A small driven wheel's fork has two level shafts: the wheel's axle, and a cross shaft above it that drives the axle by belt. One part should serve in both places.

- Hubs, gear and pulleys have hexagon bores of 7.05 mm across flats. The axle's bearings have round 8 mm bores, the cross shaft's have hexagon ones.
- Axle: the bearings' outer faces are 58.6 mm apart. Screws and 11 mm washers at the ends must clamp everything between them.
- Cross shaft: the outer faces are 55.8 mm apart. The left washer sits tight on its bearing; the right one must stay clear, so that the shaft can float there.
- End screws are M4 x 8 with 1.5 mm washers.
- Torque is 0.77 N m. A 150 N knock lands on the wheel, 24.2 and 27.4 mm from the axle's bearing centres.
- Indoor air, no paint or oil on the shaft. 200 a year.

One length can do both jobs, because the two places ask for opposite things. At 57.8 mm the shaft is 0.8 mm shorter than the axle's stack, so the end screws clamp it. In the upper place the same length stands 2 mm out of the right bearing, and the washer there stays clear.

The section is a 7 mm hexagon with its corners turned to 7.98 mm. It drives the hubs by its flats and slides through the round bearings on its corners, without keys or flats to mill. It comes from drawn hexagon bar in 303, which machines well and needs no coating.

The knock bends the axle by 150 x 24.2 x 27.4 / 51.6 = 1,930 N mm. Even a 7 mm round would see only 57 MPa.

Each end is tapped M4, 8 mm deep in a 10 mm hole, which leaves room below the 6.5 mm that the screw reaches. Chamfers of 0.7 mm help the shaft to find each bore.

CAD program (CadQuery, mm):

```python
"""Fork shaft."""

from math import sqrt
import cadquery as cq

BREAK = 0.3  # edge break and lead-in
PITCH = {2: 0.4, 3: 0.5, 4: 0.7}
SLIP = 0.02  # taken off a journal that slides through its bearings
SHAFT_D, REX_AF, SHAFT_LEAD = 8, 7, 0.7
END_THREAD, END_DRILL = 8, 10
SMALL_W = 5
SMALL_FLANGE_T = 0.8
FORK_LEFT = -26.2
FORK_RIGHT = 29.4
CROSS_SUNK = 0.6
CROSS_PROUD = 2
X_CROSS_LEFT = FORK_LEFT + CROSS_SUNK + SMALL_W
X_CROSS_RIGHT = FORK_RIGHT + SMALL_FLANGE_T - SMALL_W
X_CROSS_SHAFT = X_CROSS_LEFT - SMALL_W
FORK_SHAFT_L = X_CROSS_RIGHT + SMALL_W + CROSS_PROUD - X_CROSS_SHAFT


def hexagon(across_flats):
    """Corners on x, flats on y."""
    corner, flat = across_flats / sqrt(3), across_flats / 2
    return (
        cq.Workplane("XY")
        .polyline([
            (corner, 0), (corner / 2, flat), (-corner / 2, flat),
            (-corner, 0), (-corner / 2, -flat), (corner / 2, -flat),
        ])
        .close()
    )


def tapped_hole(body, end, d, thread, drilled):
    body = body.faces(end).workplane(origin=(0, 0, 0)).cskHole(d, d + 2 * BREAK, 90, thread)
    return body.faces(end).workplane(origin=(0, 0, 0)).hole(d - PITCH[d], drilled)


length = FORK_SHAFT_L

journal = (
    cq.Workplane("XY")
    .circle((SHAFT_D - SLIP) / 2)
    .extrude(length)
    .edges("%CIRCLE")
    .chamfer(SHAFT_LEAD)
)
shaft = hexagon(REX_AF).extrude(length).intersect(journal)
for end in ("<Z", ">Z"):
    shaft = tapped_hole(shaft, end, 4, END_THREAD, END_DRILL)

result = shaft
```
